- Job: sole, grip and frame of a one-handed block plane; 20,000 a year.
- Datum: x from the toe, z up from the sole. The bed rises at 21° from the cutting edge at x 50.5, z 0; s runs up it.
- Blade: 41.3 × 2.3 mm, swings at least 1.5° each way about s 10.
- Sliding sole plate: 41.9 wide, 4 thick, x 11.5 to 50.1, moves 3 forward. Its 10 mm boss is at x 25.5.
- Lever on top at z 15.5; its 3.85 mm pin, 3.5 long, at x 36.5.
- M5 screw square to the bed at s 38.5, 7.1 mm deep, pulling 1,300 N.
- From s 64: a 26 mm wide sheet with its underside 1.5 below the bed plane, over a 16 × 2 mm slide with 0.15 mm play.
- M6 × 1 screw parallel to the bed, 10.5 below it, thrust 545 N; its collar comes forward to s 102.
- Finger grip on both sides; 150 N push; knocks and damp.

The body must be light, stand knocks and hold several seats true to one sloping plane. Ductile iron, sand cast, gives thin walls that don't crack easily. The pattern has 1.5° of draft on the walls and 2 mm of stock on the machined faces.

Ramp, screw boss and pedestal are milled in one tilted set-up. The pedestal's channel is 16.15 mm wide, and its rails carry the sheet above the slide. Its rear face at s 98 leaves 4 mm to the screw's collar at full feed.

The sole plate's recess starts 8 mm from the toe, so a knock there lands on the body and not on the plate. An 11 mm wide oblong hole lets the plate's boss travel.

The mouth ends 3 mm behind the edge, where the ramp is already 1.15 mm thick; carried on to the edge it would be a feather. The walls are 3.7 mm thick at the floor, and the finger hollows are 1.6 mm deep.

The part in build123d (millimetres):

```python
"""Body."""

from math import cos, radians, sin, tan
from build123d import *

LENGTH, WIDTH, WALL, FLOOR = 157, 51, 3.7, 4
TOE_R, HEEL_R = 36, 45
HUMP = [(-1, 8), (10, 8), (26, 9.5), (40, 13.5), (52, 19.5), (64, 25.5), (78, 29.5), (92, 26.5), (110, 16.5), (127, 10.5), (149, 6.5), (158, 5.5)]
STOCK, DRAFT = 2, 1.5  # machining stock and draft of the casting
EDGE_X, BED_ANGLE = 50.5, 21
THROAT_X, SILL_X, SILL_Z = 41, 68, 5.5
STUD_X, DECK_R, DECK_FOOT, DECK_Z, PAD_R, PAD_TAPER, PAD_Z = 25.5, 21.3, 7.8, 11.5, 10, 20, 15.5
HOLLOW_X, HOLLOW_Z, HOLLOW_DEPTH, HOLLOW_R_ALONG, HOLLOW_R_UP = 77, 15, 1.6, 77, 36
RIB_X, RIB_W, RIB_Z = 120.5, 6, 6
PEDESTAL_X0, PEDESTAL_X1, PEDESTAL_W, PEDESTAL_END, PEDESTAL_DRAFT = 109, 148.5, 24, 98, 3.5
MOUTH_W, MOUTH_X0, MOUTH_X1, MOUTH_R, MOUTH_H = 42, 41.5, 53.5, 2.2, 8
RECESS_X, RECESS_R, PLATE_T = 8, 6, 4
OBLONG_W, PIVOT_D, PIVOT_DEPTH = 11, 4, 5
BOSS_X, BOSS_D, RAMP_END, BOSS_END = 87.5, 19, 22, 52
POCKET_X, POCKET_W, POCKET_Z = 128, 8, 12
CAP_SCREW_AT, DEPTH_AXIS = 38.5, -10.5
CAP_TAP, CAP_DRILL, DEPTH_TAP = 9.5, 11, 22  # M5 and M6 x 1
MOUTH_TRAVEL = 3
LEAD_IN = 0.2  # countersink of tapped and reamed holes
SHEET = 1.5
CAM_R = 11
BLADE_L = 110
SLIDE_T = 2
GUIDE_W = 16
SLIDE_PLAY = 0.15
HALF, INNER = WIDTH / 2, WIDTH / 2 - WALL
PIVOT_X = STUD_X + CAM_R
RAIL_TOP, SLIDE_Z, CHANNEL_W = -SHEET, -SHEET - SLIDE_PLAY - SLIDE_T, GUIDE_W + SLIDE_PLAY
BED = Plane(origin=(EDGE_X, 0, 0), x_dir=(cos(radians(BED_ANGLE)), 0, sin(radians(BED_ANGLE))), z_dir=(-sin(radians(BED_ANGLE)), 0, cos(radians(BED_ANGLE))))
LOW, HIGH = (Align.CENTER, Align.CENTER, Align.MIN), (Align.CENTER, Align.CENTER, Align.MAX)


def pad(x0, x1, width, radius=0):
    """A rectangle from x0 to x1, centred in y."""
    with BuildSketch() as sketch:
        with Locations(((x0 + x1) / 2, 0)):
            Rectangle(x1 - x0, width)
        if radius:
            fillet(sketch.vertices(), radius)
    return sketch.sketch


def drafted(outline, z0, z1, angle):
    """The outline raised from z0 to z1; its sides lean in by the angle, or out if that is negative."""
    with BuildPart() as solid:
        extrude(Pos(Z=z0) * outline, amount=z1 - z0, dir=(0, 0, 1))
        draft(solid.faces() - solid.faces().filter_by(Plane.XY), Plane.XY.offset(z0), angle)
    return solid.part


def rounded(solid, end, radius):
    """Rounds the edges of the lowest (0) or highest (-1) face."""
    return solid.fillet(radius, solid.edges().group_by(Axis.Z)[end])


def drilled(d, depth, drill_d=None, drill_depth=None):
    """A blind hole down from z = 0 with the drill's point; a tapped or reamed one is countersunk, and has the smaller drill below."""
    r, deep = (drill_d or d) / 2, drill_depth or depth
    with BuildPart() as hole:
        with BuildSketch(Plane.XZ):
            Polygon((0, 0), (0, -deep - r / tan(radians(59))), (r, -deep), (r, 0), align=None)
        revolve(axis=Axis.Z)
        Cylinder(d / 2, depth, align=HIGH)
        if drill_d:
            Cone(d / 2, d / 2 + LEAD_IN, LEAD_IN, align=HIGH)
    return hole.part


def body_casting():
    """The body as cast, with stock on the faces that are machined."""
    # The room between the walls, with a raised sill round the mouth
    with BuildPart() as trough:
        add(drafted(pad(THROAT_X, LENGTH + 10, 2 * INNER), FLOOR, 40, -DRAFT))
        with BuildSketch(Plane.XZ) as sill:
            Polygon((0, 0), (LENGTH + 20, 0), (LENGTH + 20, FLOOR), (SILL_X + 2.5, FLOOR), (SILL_X, SILL_Z), (0, SILL_Z), align=None)
            fillet(sill.vertices().filter_by_position(Axis.X, SILL_X, SILL_X + 3), 4)
        extrude(amount=WIDTH, both=True, mode=Mode.SUBTRACT)
        fillet([e for e in trough.edges() if e.center().Z < 30 and e.center().X < LENGTH and (abs(e.center().Y) > 1 or e.center().X < THROAT_X + 1)], 2)
    # Pedestal for the depth slide
    with BuildPart() as pedestal:
        add(drafted(pad(PEDESTAL_X0, PEDESTAL_X1, PEDESTAL_W, 2.5), FLOOR - 1, 38, PEDESTAL_DRAFT))
        split(bisect_by=BED.offset(RAIL_TOP + STOCK), keep=Keep.BOTTOM)
        add(rounded(drafted(pad(PEDESTAL_X0 - 10, POCKET_X, POCKET_W, 2.5), POCKET_Z, 38, -2), 0, 2), mode=Mode.SUBTRACT)
    with BuildPart() as boss:
        with Locations((BOSS_X, 0, FLOOR - 1)):
            Cone(BOSS_D / 2, BOSS_D / 2 - 1.5, 18, align=LOW)
        split(bisect_by=BED.offset(STOCK), keep=Keep.BOTTOM)
    with BuildSketch() as sole:
        with Locations((TOE_R, 0)):
            Circle(TOE_R)
        with Locations((LENGTH - HEEL_R, 0)):
            Circle(HEEL_R)
        add(pad(TOE_R, LENGTH - HEEL_R, 2 * WIDTH))
        add(pad(-1, LENGTH + 1, WIDTH + 2 * STOCK), mode=Mode.INTERSECT)
    # Toe deck, with the drop-shaped pad under the mouth lever
    with BuildSketch() as plan:
        with Locations((STUD_X + 1, 0)):
            Circle(DECK_R)
        add(pad(STUD_X + 1, THROAT_X + 18, 2 * DECK_R))
    with BuildSketch() as seat:
        with Locations((STUD_X, 0)):
            Circle(PAD_R)
            Polygon((0, 0), Vector(0, -PAD_R).rotate(Axis.Z, PAD_TAPER), (PAD_R / sin(radians(PAD_TAPER)), 0), Vector(0, PAD_R).rotate(Axis.Z, -PAD_TAPER), align=None)
        fillet(seat.vertices().sort_by(Axis.X)[-1], 2)
    with BuildPart() as deck:
        extrude(Pos(Z=DECK_FOOT) * offset(plan.sketch, 1.6, mode=Mode.PRIVATE), amount=-2)
        add(rounded(drafted(plan.sketch, DECK_FOOT, DECK_Z, 20), -1, 1.5))
        add(drafted(seat.sketch, DECK_Z - 1, PAD_Z + STOCK, 5))
        fillet([e for step in deck.faces().filter_by(Plane.XY) for wire in step.inner_wires() for e in wire.edges()], 2)
        add(trough.part, mode=Mode.SUBTRACT)
    ribs = [pad(SILL_X - 1, BOSS_X, RIB_W), *[pad(x - RIB_W / 2, x + RIB_W / 2, WIDTH - 1) for x in (BOSS_X, RIB_X)]]
    # The sole's outline, raised to the humped side view and hollowed
    with BuildPart() as casting:
        add(drafted(sole.sketch, -STOCK, 33, DRAFT))
        with BuildSketch(Plane.XZ):
            with BuildLine():
                Spline(*HUMP)
                Polyline(HUMP[-1], (HUMP[-1][0], -STOCK - 1), (HUMP[0][0], -STOCK - 1), HUMP[0])
            make_face()
        extrude(amount=WIDTH, both=True, mode=Mode.INTERSECT)
        fillet(casting.faces().sort_by(Axis.Z)[-1].edges(), 2.5)
        add(trough.part, mode=Mode.SUBTRACT)
        fillet([e for e in casting.edges() if e.center().Z > 15 and abs(e.center().Y) < INNER + 1 and e.length > 50], 1.5)
        add([pedestal.part, boss.part])
        floor = casting.faces().filter_by(Plane.XY).filter_by_position(Axis.Z, FLOOR - 0.1, FLOOR + 0.1)[0]
        fillet([e for wire in floor.inner_wires() for e in wire.edges()], 2)
        add(deck.part.solids().sort_by(SortBy.VOLUME)[-1])
        add([rounded(drafted(rib, FLOOR - 1, RIB_Z, 20), -1, 1.2) for rib in ribs])
    return casting.part


with BuildPart() as body:
    add(body_casting())
    Box(3 * LENGTH, WIDTH, 50, align=LOW, mode=Mode.INTERSECT)
    # The mouth, and the plate's recess; this ends short of the toe, so that a knock cannot drive the plate into the edge
    with BuildSketch():
        add(pad(RECESS_X, MOUTH_X1 - MOUTH_R, MOUTH_W))
        fillet(vertices().group_by(Axis.X)[0], RECESS_R)
    extrude(amount=PLATE_T, mode=Mode.SUBTRACT)
    extrude(pad(MOUTH_X0, MOUTH_X1, MOUTH_W, MOUTH_R), amount=MOUTH_H, mode=Mode.SUBTRACT)
    # Lever pad with its oblong hole and pivot hole
    with BuildSketch(Plane.XY.offset(PAD_Z)):
        add(pad(0, THROAT_X + 1, 2 * PAD_R + 2))
    extrude(amount=5, mode=Mode.SUBTRACT)
    with BuildSketch(Plane.XY.offset(PAD_Z)):
        with Locations((STUD_X - MOUTH_TRAVEL / 2, 0)):
            SlotCenterToCenter(MOUTH_TRAVEL, OBLONG_W)
    extrude(amount=-PAD_Z, mode=Mode.SUBTRACT)
    with Locations((PIVOT_X, 0, PAD_Z)):
        add(drilled(PIVOT_D, PIVOT_DEPTH), mode=Mode.SUBTRACT)
    # Bed: ramp and boss in one plane, the pedestal's rails, channel and rear face
    for x0, x1, width, level in [(0, RAMP_END, MOUTH_W, 0), (RAMP_END, BOSS_END, BOSS_D + 4, 0), (BOSS_END, BLADE_L, PEDESTAL_W, RAIL_TOP),
                                 (BOSS_END, BLADE_L, CHANNEL_W, SLIDE_Z), (PEDESTAL_END, BLADE_L, PEDESTAL_W + 4, 2 * DEPTH_AXIS)]:
        with BuildSketch(BED.offset(level)):
            add(pad(x0, x1, width))
        extrude(amount=8 - level, mode=Mode.SUBTRACT)
    with Locations(BED.location * Pos(CAP_SCREW_AT, 0, 0)):
        add(drilled(5, CAP_TAP, 4.2, CAP_DRILL), mode=Mode.SUBTRACT)
    with Locations(BED.location * Pos(PEDESTAL_END, 0, DEPTH_AXIS) * Rot(Y=90)):
        Cylinder(3, DEPTH_TAP, align=HIGH, mode=Mode.SUBTRACT)
    # Finger hollows
    for side in (-1, 1):
        with Locations((HOLLOW_X, side * (HALF - HOLLOW_DEPTH + HOLLOW_R_ALONG), HOLLOW_Z)):
            Torus(HOLLOW_R_ALONG - HOLLOW_R_UP, HOLLOW_R_UP, mode=Mode.SUBTRACT)

result = body.part
```
